Four arms of a quadcopter are each gripped at the root between two halves, and this is the upper one. Distances count from the craft's centre along the axis of the 30 mm arm tube: the top plate lies 22 mm above the axis, ends at 223 mm, and has pairs of M3 clearance holes 41 mm apart at 177, 197 and 217 mm, while the lower half has M3 threads at 187 and 207 mm, also 41 mm apart. A rotor at 600 mm lifts with 118 N; the arm has to stay gripped while the top plate is off, and must then come free from above.

Thrust bends the arm with 118 N x 367 mm = 43 N m at the clamp's mouth, so the grip should be long. The bore runs from 173 to 233 mm; over 60 mm the couple is at least 0.72 kN. The last 12 mm form a half collar, 34 mm across, that reaches past the plate's edge.

It is milled from 6061-T6. Three 8 mm ribs stand under the three pairs of plate holes, with feet 6 mm thick that are tapped M3. Between them the block is cut down to side strips that end 8 mm above the axis. The four clamping screws sit there in 3.4 mm holes, and the bays are open upward. So the screws hold the arm without the top plate, and can be reached as soon as it is off.

Below their feet the ribs narrow from 49 to 35 mm, which saves mass. The parting face stays 0.2 mm above the axis, so that the halves close on the tube before they meet.

The part in CadQuery (millimetres):

```python
"""Upper root clamp."""

import math
import cadquery as cq

CLEAR = {2.5: 2.9, 3: 3.4, 4: 4.5}
GAP = 44
TUBE_D = 30
CLAMP_R, CLAMP_T, CLAMP_W, CLAMP_SCREWS, CLAMP_GAP = (177, 197, 217), 8, 49, 41, 0.4
CLAMP_END, CLAMP_STRIP, CLAMP_FOOT, CLAMP_WAIST = 233, 8, 6, 35
CLAMP_BAYS = [(a + b) / 2 for a, b in zip(CLAMP_R, CLAMP_R[1:])]
SLEEVE_D = 34
SIGNS = (1, -1)

FOOT_SCREWS = [(r, s * CLAMP_SCREWS / 2) for r in CLAMP_R for s in SIGNS]
DRAW_SCREWS = [(r, s * CLAMP_SCREWS / 2) for r in CLAMP_BAYS for s in SIGNS]
CLAMP_FROM, CLAMP_TO, CLAMP_BAY = CLAMP_R[0] - CLAMP_T / 2, CLAMP_R[-1] + CLAMP_T / 2, CLAMP_R[1] - CLAMP_R[0] - CLAMP_T


def root_clamp():
    """Half of an arm's seat: three ribs on two strips, their feet tapped for the plate, and a collar outside the body."""
    length, middle = CLAMP_TO - CLAMP_FROM, (CLAMP_FROM + CLAMP_TO) / 2
    low = CLAMP_GAP / 2
    body = cq.Workplane("XY", origin=(middle, 0, low)).box(
        length, CLAMP_W, GAP / 2 - low, centered=(True, True, False)
    )
    half = math.sqrt((SLEEVE_D / 2) ** 2 - low**2)
    collar = (
        cq.Workplane("YZ", origin=(CLAMP_TO, 0, 0))
        .moveTo(-half, low)
        .threePointArc((0, SLEEVE_D / 2), (half, low))
        .close()
        .extrude(CLAMP_END - CLAMP_TO)
    )
    tube = cq.Workplane("YZ").circle(TUBE_D / 2).extrude(CLAMP_END)
    bays = (
        cq.Workplane("XY", origin=(0, 0, CLAMP_STRIP))
        .pushPoints([(r, 0) for r in CLAMP_BAYS])
        .rect(CLAMP_BAY, 2 * CLAMP_W)
        .extrude(GAP - CLAMP_STRIP)
    )
    waist = (
        cq.Workplane("XY", origin=(0, 0, CLAMP_STRIP))
        .pushPoints([(middle, s * (CLAMP_WAIST / 2 + CLAMP_W) / 2) for s in SIGNS])
        .rect(length, CLAMP_W - CLAMP_WAIST / 2)
        .extrude(GAP / 2 - CLAMP_FOOT - CLAMP_STRIP)
    )
    screws = (
        cq.Workplane("XY", origin=(0, 0, GAP / 2))
        .pushPoints(FOOT_SCREWS)
        .circle(3 / 2)
        .extrude(-CLAMP_FOOT)
    )
    return body.union(collar).cut(tube).cut(bays).cut(waist).cut(screws)


def make_upper_root_clamp():
    """Drawn down by four screws from above: an arm stays clamped while the top plate is off, and comes out alone"""
    screws = cq.Workplane("XY").pushPoints(DRAW_SCREWS).circle(CLEAR[3] / 2).extrude(CLAMP_STRIP)
    return root_clamp().cut(screws)


result = make_upper_root_clamp()
```
